Design the removable bottom of a pool-floor vacuum. It carries the wheels and holds 1.5 L of dirt. Datum: centre of the flat underside, z up, travel along y.

- Dry housing through the middle: 115.4 mm across, 116.8 at z 50.
- Filter rim, 322 mm across, rests at z 48. Cover meets you at z 53 on 330 mm; its pockets at ±y, radius 162, are 12.6 mm wide and 6.5 deep. A quarter turn off it must not close.
- Forks for 45 mm wheels at radius 133 on both axes: 42 mm base under z 45.5, 8.5 mm stem, 5 mm peg 15 mm off axis, toward the centre on the y forks and toward -y on the x forks. Those on y swing ±20°; those on x are locked.
- Scrapers clip to 5 mm journals at z 18, centred on (35, 87) and (-35, -87), and swing ±20°. Dirt enters there, under rubber flaps. The scrapers are 97 mm long, their clips 86.3 mm apart. Each flap has a row of three 4.8 mm holes along x, 42 mm apart, centred on (35, 68) and (-35, -68), and is clamped with 2.9 mm screws.
- Latches, 24.6 mm wide, on 3 mm pins at radius 158.7, z 35, on the diagonals.

Lifted out, it drains but keeps its dirt, carrying about 40 N. 50,000 a year.

So many seats in one piece, at this volume, mean an injection moulding; ABS holds its size and stands pool water. The bowl has a 3 mm skin and bulges into four lobes between the wheel recesses, which wins back room for dirt.

Each suction slot rises inside as a chimney to z 26, so settled dirt can't slide back out. The slot is narrowest at z 18, the height of the journals, because the two mould halves draw away from there. Arched ribs near its ends carry the journals.

A collar round the housing reaches the filter at z 48. Twelve 2 mm slits in it start at z 22 and let the water out. Only about 0.6 L of dirt fits below that sill: of a full 1.5 L some 0.9 L lies higher, and through bare slits what is finer than 2 mm would wash out. So a band of woven polyester mesh with 0.18 mm openings, 0.3 mm thick, is heat-welded round the outside of the collar from z 19 to 48 and covers all twelve slits. Draining water presses it against the collar. Silt finer than 0.18 mm still leaves with the water. The model shows the band as a plain sheet; the mould is cut without it.

The fork wells have an arc slot for the peg on y and a plain hole on x. Two tongues, 12 mm wide and 6 mm above the rim, enter the cover's pockets and hold the tray off if it is turned wrongly. Each latch pin has one closed eye and one open one.

The model, in CadQuery:

```python
"""Tray."""

import math
import cadquery as cq

WALL, SHELL_WALL = 2.5, 3
DRAFT, PIN_DRAFT = 1, 0.55
PILOT_D = 2.3
BOSS_D = 7
RIM_R = 165
JOINT_Z = 53  # where tray and cover meet
BELLY_R = 125
BOWL_R, BOWL_DRAFT = 154.5, 2
SHOULDER_Z = 32.5
FLANGE_Z = 42.5
FILTER_Z = 48  # seat of the filter
TRACK_R = 133  # circle of the four wheels
RECESS_R, FLARE_R = 30.8, 15
WELL_D, WELL_Z = 48.6, 45.5
COLLAR_R = 58.3
DRAINS, DRAIN_W, DRAIN_Z = 12, 2, 22  # slits in the collar
BAND_Z, BAND_T = 19, 0.3  # foot and thickness of the mesh band over the slits
KEY_ANGLES, KEY_R, KEY_T, KEY_W, KEY_H = (90, 270), 161.4, 1.8, 12, 6
SLOT_L, SLOT_W = 102, 21.4
SLOT_X, SLOT_Y = 35, 87
CHIMNEY_Z = 26
RIB_PITCH, RIB_T, RIB_R = 82, 2, 14.5  # two ribs across each slot, arched about the scraper's journals
JOURNAL_D, JOURNAL_Z = 5, 18
STEM_D, BUSH_Z = 8.5, 54
PEG_D, PEG_R, STEER = 5, 15, 20  # peg and swing of the end forks, which are set by hand
FLAP_SEAT = 1.25
FLAP_PEG_Y, FLAP_PEG_PITCH, FLAP_PEG_D = -19, 42, 4.6
LATCH_ANGLES = (45, 135, 225, 315)
LATCH_R, LATCH_Z = 158.7, 35
LUG_GAP = 26.4
LUG_T = 2.3
LUG_Z = 30
PIN_HOLE_D = 3.2
NOTCH_W = 31
QUARTERS = (0, 90, 180, 270)


def lean(height, angle=DRAFT):
    return height * math.tan(math.radians(angle))


def polar(r, angle):
    return r * math.cos(math.radians(angle)), r * math.sin(math.radians(angle))


def block(u0, u1, v0, v1, z, height, taper=0):
    """A block from z up (or down, if height is negative), narrowing by taper on all four sides."""
    length, width, inset = u1 - u0, v1 - v0, 2 * lean(abs(height), taper)
    return (
        cq.Workplane("XY", origin=((u0 + u1) / 2, (v0 + v1) / 2, z))
        .rect(length, width)
        .workplane(offset=height)
        .rect(length - inset, width - inset)
        .loft(ruled=True)
    )


def discs(d, z, height, places, taper=0):
    return cq.Workplane("XY", origin=(0, 0, z)).pushPoints(places).circle(d / 2).extrude(height, taper=taper)


def around(body, angles):
    turns = [cq.Location((0, 0, 0), (0, 0, 1), a) for a in angles]
    return cq.Workplane(obj=cq.Compound.makeCompound([s.moved(t) for t in turns for s in body.vals()]))


def ring_of(r, angles):
    return [polar(r, a) for a in angles]


def section(points):
    """A half section (r, z) revolved about z."""
    return cq.Workplane("XZ").polyline(points).close().revolve(360, (0, 0, 0), (0, 1, 0))


def at_slots(body):
    """The body at both suction slots."""
    return around(body.translate((SLOT_X, SLOT_Y, 0)), (0, 180))


FLAP_PEGS = [(k * FLAP_PEG_PITCH, FLAP_PEG_Y) for k in (-1, 0, 1)]
SLOT_LEAN = lean(JOURNAL_Z, PIN_DRAFT)  # the slot is narrowest at the journals


def lobes(depth, z):
    """Plan of the bowl at height z: four lobes between the wheel recesses."""
    grow = lean(z - FLANGE_Z, BOWL_DRAFT) - depth
    return (
        cq.Sketch()
        .circle(BOWL_R + grow)
        .parray(TRACK_R, 0, 360, 4)
        .circle(RECESS_R - grow, mode="s")
        .reset()
        .vertices()
        .fillet(FLARE_R + grow)
        .reset()
        .moved(cq.Location((0, 0, z)))
    )


def bowl(depth=0):
    """The bowl, or what lies depth inside its skin."""
    body = (
        cq.Workplane("XZ")
        .moveTo(0, depth)
        .lineTo(BELLY_R - depth / 3, depth)
        .threePointArc((141.8 - 0.72 * depth, 15 + 0.7 * depth),
                       (BOWL_R + 2 - 0.88 * depth, SHOULDER_Z + 0.48 * depth))
        .lineTo(BOWL_R + 3, JOINT_Z)
        .lineTo(0, JOINT_Z)
        .close()
        .revolve(360, (0, 0, 0), (0, 1, 0))
        .faces("<Z").edges().fillet(4)
    )
    body = body.intersect(cq.Workplane("XY").placeSketch(lobes(depth, FLANGE_Z + 4), lobes(depth, -1)).loft())
    if not depth:
        body = (
            body.faces().filter(lambda f: f.BoundingBox().zmax > FLANGE_Z)
            .edges().filter(lambda e: e.BoundingBox().zmax < SHOULDER_Z)
            .fillet(1.5)
        )
    return body


def latch_lugs():
    """Two lugs for a latch's pin: one eye is closed, the other open."""
    y = (LUG_GAP + LUG_T) / 2
    lugs = block(BOWL_R - 4, RIM_R + 2, y - LUG_T / 2, y + LUG_T / 2, JOINT_Z, LUG_Z - JOINT_Z, 0.6).mirror("XZ", union=True)
    outline = (
        cq.Workplane("XZ", origin=(0, NOTCH_W, 0))
        .polyline([(BOWL_R - 3, LUG_Z), (RIM_R + 0.6, LUG_Z), (RIM_R + 1, JOINT_Z), (RIM_R - WALL, JOINT_Z),
                   (RIM_R - WALL - 0.2, FLANGE_Z + 2), (BOWL_R - 3, FLANGE_Z + 2)])
        .close()
        .extrude(2 * NOTCH_W)
        .faces("<Z").edges(">X").fillet(3.5)
    )
    pin = cq.Workplane("XZ", origin=(LATCH_R, NOTCH_W, LATCH_Z)).circle(PIN_HOLE_D / 2).extrude(2 * NOTCH_W)
    mouth = (
        cq.Workplane("XZ")
        .polyline([(LATCH_R - 1, LATCH_Z), (LATCH_R + 1, LATCH_Z), (LATCH_R + 1.8, LUG_Z - 1), (LATCH_R - 1.8, LUG_Z - 1)])
        .close()
        .extrude(NOTCH_W)
    )
    return lugs.intersect(outline).cut(pin).cut(mouth)


def latch_gap():
    return block(LATCH_R + 1.8, RIM_R + 5, -LUG_GAP / 2 - 0.05, LUG_GAP / 2 + 0.05, JOINT_Z + 0.5, -14, -0.6)


def steering_slot():
    half, swing = PEG_D / 2 + 0.2, STEER - math.degrees(0.2 / PEG_R)
    inner, outer = PEG_R - half, PEG_R + half
    return (
        cq.Workplane("XY", origin=(0, TRACK_R, WELL_Z - 0.2))
        .moveTo(*polar(outer, 270 - swing))
        .threePointArc(polar(outer, 270), polar(outer, 270 + swing))
        .tangentArcPoint(polar(inner, 270 + swing), relative=False)
        .threePointArc(polar(inner, 270), polar(inner, 270 - swing))
        .tangentArcPoint(polar(outer, 270 - swing), relative=False)
        .close()
        .extrude(3)
    )


def slot_ribs():
    """Near each end of a slot an arched rib, and from it to the end wall a journal for the scraper."""
    x, y = RIB_PITCH / 2, SLOT_W / 2 + 0.5
    spring = JOURNAL_Z - math.sqrt(RIB_R ** 2 - y ** 2)
    plan = (x - RIB_T / 2, x + RIB_T / 2, -y - 1, y + 1)
    rib = block(*plan, JOURNAL_Z, JOURNAL_Z, PIN_DRAFT).union(block(*plan, JOURNAL_Z, -JOURNAL_Z, PIN_DRAFT))
    arch = (
        cq.Workplane("YZ")
        .moveTo(-y, CHIMNEY_Z)
        .lineTo(-y, spring)
        .threePointArc((0, JOURNAL_Z - RIB_R), (y, spring))
        .lineTo(y, CHIMNEY_Z)
        .close()
        .extrude(SLOT_L)
    )
    journal = cq.Workplane("YZ", origin=(x, 0, JOURNAL_Z)).circle(JOURNAL_D / 2).extrude(SLOT_L / 2 - x + 0.5)
    return rib.intersect(arch).union(journal).mirror("YZ", union=True)


def key():
    """A tongue on the rim, with a lead-in. It enters a pocket of the cover, but not with the tray a quarter turn off."""
    foot, top = FLANGE_Z + WALL, JOINT_Z + KEY_H
    lead_in = (
        cq.Workplane("YZ")
        .polyline([(-KEY_W, foot), (KEY_W, foot), (KEY_W / 2 - 2.5, top), (2.5 - KEY_W / 2, top)])
        .close()
        .extrude(RIM_R)
    )
    return block(KEY_R, KEY_R + KEY_T, -KEY_W / 2, KEY_W / 2, foot, top - foot, PIN_DRAFT).intersect(lead_in)


def make_tray():
    wheels = ring_of(TRACK_R, QUARTERS)
    tray = bowl().cut(cq.Workplane("XY", origin=(0, 0, FLANGE_Z + 1)).circle(RIM_R).extrude(10))
    # Flange, rim, and the rib that the filter lies on
    tray = tray.union(section([
        (95, FLANGE_Z), (RIM_R - 5, FLANGE_Z), (RIM_R - 0.15, FLANGE_Z + 2), (RIM_R, JOINT_Z), (RIM_R - 2.3, JOINT_Z),
        (RIM_R - 2.5, FLANGE_Z + 3.1), (RIM_R - 5.1, FLANGE_Z + 3.1), (RIM_R - 5.2, FILTER_Z), (RIM_R - 7.2, FILTER_Z),
        (RIM_R - 7.3, FLANGE_Z + WALL), (95, FLANGE_Z + WALL)]))
    tray = (
        tray.cut(around(latch_gap(), LATCH_ANGLES))
        .union(around(latch_lugs(), LATCH_ANGLES))
        .union(around(key(), KEY_ANGLES))
    )

    # The debris chamber, less the chimneys and the posts of the inlet flaps
    chimney = (
        cq.Workplane("XY")
        .sketch()
        .rect(SLOT_L + 2 * WALL, SLOT_W + 2 * WALL)
        .vertices()
        .fillet(2)
        .finalize()
        .extrude(CHIMNEY_Z, taper=0.7)
        .union(discs(BOSS_D, 0, CHIMNEY_Z, FLAP_PEGS, 0.7))
    )
    for x, y in FLAP_PEGS:
        chimney = chimney.union(block(x - 0.9, x + 0.9, y, -SLOT_W / 2 - 1, 0, CHIMNEY_Z, 0.6))
    tray = tray.cut(bowl(SHELL_WALL).cut(at_slots(chimney)))

    pilot_depth = CHIMNEY_Z + FLAP_SEAT - SHELL_WALL
    pilots = discs(PILOT_D - 2 * lean(pilot_depth, PIN_DRAFT), SHELL_WALL, pilot_depth, FLAP_PEGS, -PIN_DRAFT)
    tray = tray.union(at_slots(discs(FLAP_PEG_D, CHIMNEY_Z, FLAP_SEAT, FLAP_PEGS))).cut(at_slots(pilots))
    # Suction slot
    throat = (SLOT_LEAN - SLOT_L / 2, SLOT_L / 2 - SLOT_LEAN, SLOT_LEAN - SLOT_W / 2, SLOT_W / 2 - SLOT_LEAN)
    suction = block(*throat, JOURNAL_Z, JOURNAL_Z + 1, -PIN_DRAFT).union(block(*throat, JOURNAL_Z, -JOURNAL_Z - 1, -PIN_DRAFT))
    tray = tray.cut(at_slots(suction)).union(at_slots(slot_ribs()))

    # Collar round the housing
    tray = tray.union(section([(COLLAR_R, 1), (COLLAR_R + 3.3, 1), (COLLAR_R + 2.7, FILTER_Z), (COLLAR_R + 0.6, FILTER_Z)]))
    tray = tray.cut(section([(0, -1), (COLLAR_R - 0.025, -1), (COLLAR_R + 0.05, 5), (0, 5)]))
    # Lifted out, the robot drains through these slits and the gap round the housing, while the mesh over them keeps the dirt in.
    # They are upstream of the filter, so what the pumps draw in here needs no valve
    slit = block(COLLAR_R - 1, COLLAR_R + 4, -DRAIN_W / 2, DRAIN_W / 2, DRAIN_Z, FILTER_Z - DRAIN_Z, -PIN_DRAFT)
    tray = tray.cut(around(slit, range(0, 360, 360 // DRAINS)))
    # Polyester mesh with 0.18 mm openings, drawn as a sheet; the mould is cut without it. Welding sinks it 0.1 mm into the collar
    tray = tray.union(section([(COLLAR_R + 2.97, BAND_Z), (COLLAR_R + 2.97 + BAND_T, BAND_Z),
                               (COLLAR_R + 2.6 + BAND_T, FILTER_Z), (COLLAR_R + 2.6, FILTER_Z)]))

    # Wells and bushes of the forks
    return (
        tray.union(discs(WELL_D + 4.4, FLANGE_Z + 1, FILTER_Z - FLANGE_Z - 1, wheels, 2))
        .union(discs(STEM_D + 5, FILTER_Z, BUSH_Z - FILTER_Z, wheels, DRAFT))
        .cut(discs(WELL_D, FLANGE_Z, WELL_Z - FLANGE_Z, wheels, 2))
        .cut(discs(STEM_D + 0.45, WELL_Z, BUSH_Z - WELL_Z, wheels, 0.6))
        .cut(around(steering_slot(), (0, 180)))
        .cut(discs(PEG_D + 0.2, WELL_Z, 3, [(-TRACK_R, -PEG_R), (TRACK_R, -PEG_R)]))  # lock the side forks
    )


result = make_tray()
```
